Below the stiff keel of a left prosthetic foot, one piece has to cushion the heel, carry the wearer and grip the ground. The foot is 250 mm long and about 76 wide at the ball, and its heel stands 10 mm higher than the ball.

Heights are from the ground at the ball, lengths from the back of the heel. The keel's underside is level at 23 high from 52 to 98 mm. It rises 5 degrees toward the heel and falls 4.5 toward the toes. The keel ends at 174 mm. A toe leaf 3 mm thick lies along the same slope from 132 to 236 mm, up to 55 wide, against the keel and then against the foam ahead of it. A foam upper joins along the same line. The foot's widest line drops from 26 high at the heel to 10 at the toes.

At 76 mm a 40 mm load plate is fitted from below. A sandal slot beside the big toe passes right through. Load: 1.3 kN on heel or forefoot, once a second, wet and muddy. 3,000 a year.

Natural rubber of about 55 Shore A cushions the step and stands wear and water. It is compression moulded in one piece, because the thickness varies too much for sheet.

The top follows the keel's underside right across the foot, so there are nearly 16 mm of rubber under the back of the heel and 13 beside the load plate. At the ball about 14 mm lie under the toe leaf, which sits flush in a 3 mm bed. This joint runs just above the foot's widest line, so the rounded sides are nearly complete in the sole and the foam edge is off the ground.

A round recess, 44 mm across at the heel's sole with 3 degrees of draft, lets the plate and a spanner in. It stays open, so grit can collect there. The sandal slot is moulded through.

A smooth sole can slip on wet or muddy ground, so nine grooves run across heel and ball, 3 mm deep, 4 wide and 12 apart. They are open at the sides so that water and mud get out, and their roots are fully rounded against cracking as the toes bend up. Four lie behind the recess and five between 150 and 198 mm; the toes and the narrow rubber beside the recess stay smooth. That leaves nearly 11 mm of rubber or more over the grooves at the heel, and about 11 at the ball, falling to nearly 9 over the foremost.

The model, in build123d:

```python
"""Left sole."""

import functools
import math
from bisect import bisect
from itertools import accumulate
from build123d import *

LENGTH = 250
HEEL_RISE = 10
RIM_Z = HEEL_RISE + 62
RIM_WALL, RIM_LAND, RIM_BEVEL = 3, 1.5, 2  # the foam fills no wall under 3, so the collar is bevelled to its thin edge
WIDEST_Z = (26, 10)  # height of the widest line at heel and toe tip
HEEL_ROUND, BALL_ROUND = 68, 28  # lengths over which the body closes, behind and in front
BODY = [  # y, inner edge, outer edge, crown (cut off at the rim), fall toward the outer edge
    (0, -32, 31, 103, 0),
    (25, -32, 31.5, 97, 0),
    (48, -32.5, 32, 114, -0.02),
    (74, -33, 32.5, 136, -0.04),
    (100, -33.5, 32.5, 100, -0.04),
    (122, -35, 33.5, 73, 0),
    (145, -37, 34.5, 56, 0.08),
    (170, -40, 35.5, 42, 0.14),
    (190, -40, 34, 32, 0.18),
    (211, -37, 31, 22, 0.18),
]
SOLE = [  # y, height, share of the width that rounds up to the sides
    (0, HEEL_RISE, 0.85),
    (30, HEEL_RISE, 0.85),
    (60, HEEL_RISE, 0.85),
    (90, 9.5, 0.8),
    (115, 7, 0.75),
    (140, 3, 0.7),
    (175, 0, 0.65),
    (210, 1, 0.6),
    (LENGTH, 4, 0.6),
]
TOES = [  # from the big toe outward: length of the rounded tip; rows of y, inner edge, outer edge, crown
    (13, [(160, -34, -9, 38), (195, -39, -12.5, 29), (217, -38, -14, 23.5), (234, -36.5, -11.5, 22), (LENGTH, -34.5, -11, 19)]),
    (8, [(175, -15, 1, 33), (200, -12, 2, 25), (217, -10, 3, 21), (232, -10.5, 4, 21), (246, -10.5, 3.5, 17)]),
    (8, [(175, -2, 11, 31), (200, 0.5, 12, 23.5), (215, 1, 13, 20.5), (229, 2, 14, 20.5), (242, 1, 13.5, 16.5)]),
    (8, [(172, 9, 22, 29), (198, 10.5, 22.5, 22.5), (211, 11, 23, 20), (222, 12, 23, 19.5), (234, 10, 22.5, 16.5)]),
    (12, [(160, 17, 32, 24), (185, 20, 34, 25), (200, 21, 33, 22), (210, 20.5, 31, 20.5), (220, 17, 29, 17.5)]),
]
TOE_ROOT, TOE_FULLNESS = 20, 1.15
GROOVE_BLEND, ROOT_BLEND = 50, 180  # softness between two toes, and between toes and body
SLOT = [(-16.5, 249), (-13.5, 243), (-12.3, 236), (-13.3, 226), (-14.8, 216), (-14.2, 211), (-12.5, 209.5),
        (-10.5, 211), (-9.5, 216), (-9.3, 226), (-9.7, 236), (-8.6, 242), (-6, 247)]  # down the big toe and up the second
SLOT_WEB = (-11.5, 2.5, 238, 3.5)  # what the slot is cut from: x, half width, front end, half thickness
NAILS = [(-22.5, 242, 16, 13), (-3.5, 242.5, 7, 4.5), (7.5, 238.5, 6.5, 4.5), (16.5, 230.5, 6, 4.5), (25, 215.5, 4.5, 4.5)]  # x, y, width, length
NAIL_DEPTH, NAIL_FLARE = (1, 0.4), 1.3  # at its root and its tip; the fold round it opens upward
FAN_AT, FAN_AIM, FAN_RIBS, FAN_SQUEEZE, RIB_PITCH = (-10, 55), 3, 190, 0.14, 0.4  # the skin's ribs fan out from here, closest over the toes
SEAMS = (0, 4, 9, 18, 34, 54, 74, FAN_RIBS // 2)  # ribs at which its patches meet, on each side
UPPER_BANDS, LOWER_BANDS, BAND_RINGS = 7, 5, 6
AXIS_Y = 76
CAVITY_DRAFT = 2
TROUGH_R, TROUGH_Z, TROUGH_EDGE_R = 13, 52, 1.5
RAMP_ANGLE, DECK_ANGLE = 4, 14  # both fall away from the trough
POCKET_Y, POCKET_D, POCKET_Z, POCKET_DRAFT, POCKET_EDGE_R = AXIS_Y - 38, 24.5, 36, 8, 0.8  # across its floor
SINK_Z = 34
RECESS_D, RECESS_DRAFT = 44, 3  # in the sole
KEEL_W = 54
KEEL_SEAT_Y = (52, 98)
KEEL_SEAT_Z = 23
KEEL_RISE, KEEL_FALL = 5, 4.5  # of the underside behind and ahead of that flat; so gentle that the grain runs through to the nose
KEEL_BLEND_R = 50
STRIP_T = 3
STRIP_R = 3
STRIP = [(-22, 132), (22, 132), (25, 185), (22, 208), (16, 222), (-3, 232), (-6, 203), (-18, 203), (-19, 236), (-29, 236), (-30, 185)]
TREAD_W, TREAD_DEPTH = 4, 3
TREAD = (8, 20, 32, 44, 150, 162, 174, 186, 198)  # y of its grooves, behind the recess and across the ball
ON_Z = (Align.CENTER, Align.CENTER, Align.MIN)


def tan(degrees):
    return math.tan(math.radians(degrees))


def between(rows, y):
    """A table's other columns at y, on smooth curves through its rows."""
    k = min(max(bisect([row[0] for row in rows], y) - 1, 0), len(rows) - 2)
    before, a, b, after = rows[max(k - 1, 0)], rows[k], rows[k + 1], rows[min(k + 2, len(rows) - 1)]
    step = b[0] - a[0]
    t = min(max((y - a[0]) / step, 0), 1)
    values = []
    for i in range(1, len(a)):
        leaves, arrives = (b[i] - before[i]) / (b[0] - before[0]), (after[i] - a[i]) / (after[0] - a[0])
        values.append(a[i] + (b[i] - a[i]) * t * t * (3 - 2 * t) + step * t * (1 - t) * ((1 - t) * leaves - t * arrives))
    return values


def widest_z(y):
    return WIDEST_Z[0] + (WIDEST_Z[1] - WIDEST_Z[0]) * y / LENGTH


def blend(a, b, softness):
    """The greater of two, with a fillet where they cross."""
    return max(a, b) + max(softness - abs(a - b), 0) ** 3 / (6 * softness**2)


def closing(distance, length):
    """1 at an end, and 0 from that length inward."""
    return max(1 - distance / length, 0)


def toe_swell(x, y, tip, rows):
    inner, outer, crown = between(rows, y)
    across = (2 * x - inner - outer) / (outer - inner)
    oval = (across**2 + closing(rows[-1][0] - y, tip) ** 2) ** TOE_FULLNESS
    return (crown - widest_z(y)) ** 2 * (1 - oval - closing(y - rows[0][0], TOE_ROOT) ** 2)


def swell(x, y):
    """The square of the skin's height over its widest line; negative outside the foot. Body and toes are oval in section."""
    inner, outer, crown, fall = between(BODY, y)
    across = (2 * x - inner - outer) / (outer - inner)
    ends = closing(y, HEEL_ROUND) ** 3 + closing(BODY[-1][0] - y, BALL_ROUND) ** 3
    body = ((crown - widest_z(y)) * (1 - fall * across)) ** 2 * (1 - across**2 - ends)
    if y < TOES[0][1][0][0] - TOE_ROOT:
        return body
    big, *lesser = (toe_swell(x, y, *toe) for toe in TOES)
    foot = blend(blend(body, functools.reduce(functools.partial(blend, softness=GROOVE_BLEND), lesser), ROOT_BLEND), big, ROOT_BLEND)
    web_x, web_half, web_end, web_t = SLOT_WEB
    web = web_t**2 * (1 - max(abs(x - web_x) / web_half - 1, 0) ** 2 - max((y - web_end) / web_half, 0) ** 2)
    return blend(foot, web, 4 * web_t**2)


def top_z(x, y):
    return widest_z(y) + math.sqrt(max(swell(x, y), 0))


def sole_z(x, y):
    """The sole is flat across, and rounds up to the widest line."""
    z, rounded = between(SOLE, y)
    inside = max(swell(x, y), 0) / (between(BODY, y)[2] - widest_z(y)) ** 2
    return widest_z(y) - (widest_z(y) - z) * math.sqrt(1 - closing(inside, rounded) ** 3)


@functools.cache
def contour(z=None):
    """Where each rib of the fan meets the height z, or else the widest line; from the heel round the foot."""
    points = []
    for rib in range(FAN_RIBS):
        angle = math.radians(FAN_AIM) + 2 * math.atan(FAN_SQUEEZE * math.tan(math.pi * (rib / FAN_RIBS - 0.5)))
        along = Vector(math.sin(angle), math.cos(angle))
        near, far = 0, LENGTH / max(5 * abs(along.X), 1.2)
        while far - near > 1e-6:
            middle = (near + far) / 2
            x, y = FAN_AT[0] + middle * along.X, FAN_AT[1] + middle * along.Y
            near, far = (middle, far) if swell(x, y) > (z - widest_z(y) if z else 0) ** 2 else (near, middle)
        points.append(Vector(FAN_AT) + along * near)
    return points


def ring(points):
    """A smooth closed curve through one point on each rib, in stretches from seam to seam."""
    rim, points = contour(RIM_Z), [Vector(p) for p in [*points, points[0]]]
    steps = [(b - a).length + RIB_PITCH for a, b in zip(rim, rim[1:] + rim[:1])]
    slopes = [(b - a) / step for a, b, step in zip(points, points[1:], steps)]
    seams, edges = [*SEAMS, *(FAN_RIBS - rib for rib in reversed(SEAMS[:-1]))], []
    for first, last in zip(seams, seams[1:]):
        run = [0, *accumulate(steps[first:last])]
        ends = [(slopes[k - 1] * steps[k] + slopes[k] * steps[k - 1]) * run[-1] / (steps[k - 1] + steps[k]) for k in (first, last % FAN_RIBS)]
        edges.append(Edge.make_spline(points[first : last + 1], ends, parameters=[way / run[-1] for way in run], scale=False))
    return Wire(edges)


def half_skin(edge, end, end_z, height, bands):
    """The faces from the widest line to a level end: bands lofted through rings on the skin, closest where it curves most."""
    count = bands * BAND_RINGS
    rings = [ring([(p.X, p.Y, widest_z(p.Y)) for p in edge])]
    for k in range(1, count):
        share = 0.6 * (k / count) ** 2 + 0.4 * (k / count) ** 6
        plan = [a + (b - a) * share for a, b in zip(edge, end)]
        rings.append(ring([(p.X, p.Y, height(p.X, p.Y)) for p in plan]))
    rings.append(ring([(p.X, p.Y, end_z) for p in end]))
    lofts = [Shell.make_loft(rings[k : k + BAND_RINGS + 1]) for k in range(0, count, BAND_RINGS)]
    return [*(face for band in lofts for face in band.faces()), Face(rings[-1])]


@functools.cache
def skin():
    """The whole outside of the right foot, up to its rim."""
    edge, middle = contour(), Vector(FAN_AT[0], AXIS_Y)
    upper = half_skin(edge, contour(RIM_Z), RIM_Z, top_z, UPPER_BANDS)
    lower = half_skin(edge, [middle + (p - middle).normalized() * RECESS_D / 5 for p in edge], HEEL_RISE, sole_z, LOWER_BANDS)
    return Solid(Shell(upper + lower))


def nail(x, y, width, length):
    """What is sunk into a toe for its nail."""
    steps = [k / 3 - 1 for k in range(7)]
    grid = []
    for v in steps:
        depth = NAIL_DEPTH[0] + (NAIL_DEPTH[1] - NAIL_DEPTH[0]) * (v + 1) / 2
        corner = 0.4 + 0.08 * v  # rounder at the tip
        plan = [(x + width / 2 * u * math.sqrt(1 - corner * v * v), y + length / 2 * v * math.sqrt(1 - corner * u * u)) for u in steps]
        grid.append([(px, py, top_z(px, py) - depth) for px, py in plan])
    bed, middle = Face.make_surface_from_array_of_points(grid, tol=0.03), Vector(grid[3][3])
    lid = Pos(0, 0, 2 * NAIL_DEPTH[0]) * bed.scale(NAIL_FLARE, about=middle)
    fold = [Face.make_surface_from_curves(a, b) for a, b in zip(bed.edges(), lid.edges())]
    return Solid(Shell([bed, lid, *fold]))


def ramp_z(y):
    return TROUGH_Z - (y - AXIS_Y - TROUGH_R) * tan(RAMP_ANGLE)


def deck_z(y):
    return TROUGH_Z - (AXIS_Y - TROUGH_R - y) * tan(DECK_ANGLE)


def seam_z(y):
    """The underside of the keel, which is the top of the sole."""
    return KEEL_SEAT_Z + max(KEEL_SEAT_Y[0] - y, 0) * tan(KEEL_RISE) - max(y - KEEL_SEAT_Y[1], 0) * tan(KEEL_FALL)


@functools.cache
def cavity():
    """The room for the ankle: ramp, trough, deck and pocket inside a thin collar."""
    rim = ring(contour(RIM_Z))
    spots = [(rim @ (k / 40), (rim % (k / 40)).cross(Vector(0, 0, 1))) for k in range(40)]
    walls = []
    throat, bevel = RIM_Z - RIM_BEVEL, RIM_WALL - RIM_LAND
    for z, wall in ((SINK_Z, RIM_WALL + (throat - SINK_Z) * tan(CAVITY_DRAFT)), (throat, RIM_WALL), (RIM_Z + RIM_BEVEL / 2, RIM_LAND - bevel / 2)):
        points = [p + inward * wall + (0, 0, z) for p, inward in spots]
        walls.append(Wire([Edge.make_spline(points, periodic=True, parameters=list(range(len(points) + 1)))]))
    front, back = AXIS_Y + TROUGH_R, AXIS_Y - TROUGH_R
    with BuildPart() as room:
        add(Solid.make_loft(walls, ruled=True))
        with BuildSketch(Plane.YZ) as floor:
            with BuildLine():
                Polyline((back, TROUGH_Z), (0, deck_z(0)), (0, 0), (LENGTH, 0), (LENGTH, ramp_z(LENGTH)), (front, TROUGH_Z))
                ThreePointArc((front, TROUGH_Z), (AXIS_Y, TROUGH_Z - TROUGH_R), (back, TROUGH_Z))
            make_face()
            fillet(floor.vertices().sort_by_distance((back, TROUGH_Z))[0], TROUGH_EDGE_R)
        extrude(amount=KEEL_W, both=True, mode=Mode.SUBTRACT)
        with Locations((0, POCKET_Y, POCKET_Z)):
            high = TROUGH_Z - POCKET_Z
            Cone(POCKET_D / 2, POCKET_D / 2 + high * tan(POCKET_DRAFT), high, align=ON_Z)
        fillet(room.edges(Select.NEW), POCKET_EDGE_R)
    return room.part


def recess_r(z):
    return RECESS_D / 2 - (z - HEEL_RISE) * tan(RECESS_DRAFT)


def recess():
    """The round recess in the sole, up to the keel."""
    with BuildPart() as plug:
        with Locations((0, AXIS_Y, 0)):
            Cone(recess_r(0), recess_r(KEEL_SEAT_Z), KEEL_SEAT_Z, align=ON_Z)
    return plug.part


@functools.cache
def foot_form():
    """The right foot as it looks from outside, without studs and bolt holes."""
    outside, cuts = skin(), [cavity(), recess(), *(nail(*sizes) for sizes in NAILS)]
    with BuildPart() as foot:
        add(outside)
        add(cuts, mode=Mode.SUBTRACT)
        with BuildSketch():
            with BuildLine():
                Spline(*SLOT)
                Line(SLOT[-1], SLOT[0])
            make_face()
        extrude(amount=TROUGH_Z, dir=(0, 0, 1), mode=Mode.SUBTRACT)
    return foot.part


def under_seam():
    """All that lies under the keel's underside, seen from the side and carried on past heel and toes."""
    line = [(y, seam_z(y)) for y in (-KEEL_W, *KEEL_SEAT_Y, LENGTH + KEEL_W)]
    with BuildSketch() as side:
        Polygon((line[0][0], -RIM_Z), (line[-1][0], -RIM_Z), *reversed(line), align=None)
        fillet(side.vertices().sort_by_distance(line[2])[0], KEEL_BLEND_R)
    return side.sketch


def sole_room():
    side = under_seam()
    with BuildPart() as room:
        extrude(Plane.YZ * side, amount=LENGTH / 2, both=True)
    return room.part


def strip_place():
    """The strip's middle plane, under the keel's nose."""
    return Pos(0, KEEL_SEAT_Y[1], KEEL_SEAT_Z) * Rot(-KEEL_FALL, 0, 0) * Pos(0, -KEEL_SEAT_Y[1], -STRIP_T / 2)


def strip_outline():
    with BuildSketch() as outline:
        Polygon(*STRIP, align=None)
        fillet(outline.vertices(), STRIP_R)
    return outline.sketch


def strip_bed():
    outline = strip_outline()
    with BuildPart() as bed:
        extrude(strip_place() * outline, amount=STRIP_T / 2, both=True)
    return bed.part


def tread():
    """Grooves with fully rounded roots, straight across, so that they run out where the sole rounds up to the sides."""
    with BuildPart() as grooves:
        with BuildSketch(Plane.YZ), Locations(*[(y, sole_z(0, y) - TREAD_DEPTH) for y in TREAD]):
            SlotOverall(4 * TREAD_DEPTH, TREAD_W, rotation=90)
        extrude(amount=LENGTH / 2, both=True)
    return grooves.part


@functools.cache
def make_right_sole():
    """Sole and heel cushion carry the wearer."""
    form, room, bed, grooves = foot_form(), sole_room(), strip_bed(), tread()
    with BuildPart() as sole:
        add(form)
        add(room, mode=Mode.INTERSECT)
        add(bed, mode=Mode.SUBTRACT)
        add(grooves, mode=Mode.SUBTRACT)
    return sole.part


right = make_right_sole()
with BuildPart() as sole:
    mirror(right, about=Plane.YZ)

result = sole.part
```
